Under the load plate of a driverless carrier, an opening over the battery needs a removable cover.

Datum: vehicle's middle on the floor, x rearward, z up.
1. It rests on four blocks with tops at z 250. Each has an M3 thread, at x -184.5 and 51.5, y ±158.
2. The covers around it have their tops at z 252 and their edges at x -204.6 and 71.6, y ±168.2. Joints should be even, a little over 1 mm.
3. A scanner head of 40 mm diameter stands at x -215, y 76, and rises past the cover. Its window begins at z 253. It looks forward, 55 degrees either way, and nothing may stand in its view.
4. The load plate's underside is at z 259.
5. It carries only itself. Indoor use, 100 a year.

The cover lies wholly behind the scanner's middle, so it stays out of its view. What bounds it above is the load plate, 7 mm over the neighbours' tops. The blocks end at z 250, so a flat sheet of 2 mm comes out flush with its neighbours. It also takes a full M3 countersink, which is 1.7 mm deep, so the screw heads don't show above the surface.

I use 5052-H32, laser-cut and painted, with no folds. Stiffening flanges aren't needed: the sheet weighs about 0.5 kg and sags some 0.2 mm over the 316 mm between its screws.

The outline is 273.8 x 334 mm, which leaves a 1.2 mm joint on all sides. The scanner head overlaps the front edge, so a 43 mm circle round its centre cuts a shallow bay there, with 1.5 mm of play.

The part in CadQuery (millimetres):

```python
"""Lid. Under the load plate, over the battery."""

import cadquery as cq

SHEET = 2
GAP = 1.2
BAND_TOP = 252
JOINTS = (-204, 71)
COVER_X, COVER_L = sum(JOINTS) / 2, JOINTS[1] - JOINTS[0] - GAP
LID_HALF = 167
LID_SCREW_Y = 158
COVER_SCREW_X = 118
SCANNER_HEAD = 40
END_SCANNERS = ((-215, 76), (215, -76))
CLEAR = {3: 3.4, 4: 4.5, 5: 5.5, 6: 6.6, 8: 9}
SINK = {3: 6.72, 4: 8.96, 5: 11.2, 8: 17.92}

BLOCK_TOP = BAND_TOP - SHEET

lid = (
    cq.Workplane("XY", origin=(COVER_X, 0, BLOCK_TOP))
    .box(COVER_L, 2 * LID_HALF, SHEET, centered=(True, True, False))
    .edges("|Z")
    .fillet(1)
    .faces(">Z")
    .workplane(origin=(COVER_X, 0, BAND_TOP))
    .rarray(2 * COVER_SCREW_X, 2 * LID_SCREW_Y, 2, 2)
    .cskHole(CLEAR[3], SINK[3], 90)
    .faces(">Z")
    .workplane(origin=(*END_SCANNERS[0], BAND_TOP))
    .hole(SCANNER_HEAD + 3)
)

result = lid
```
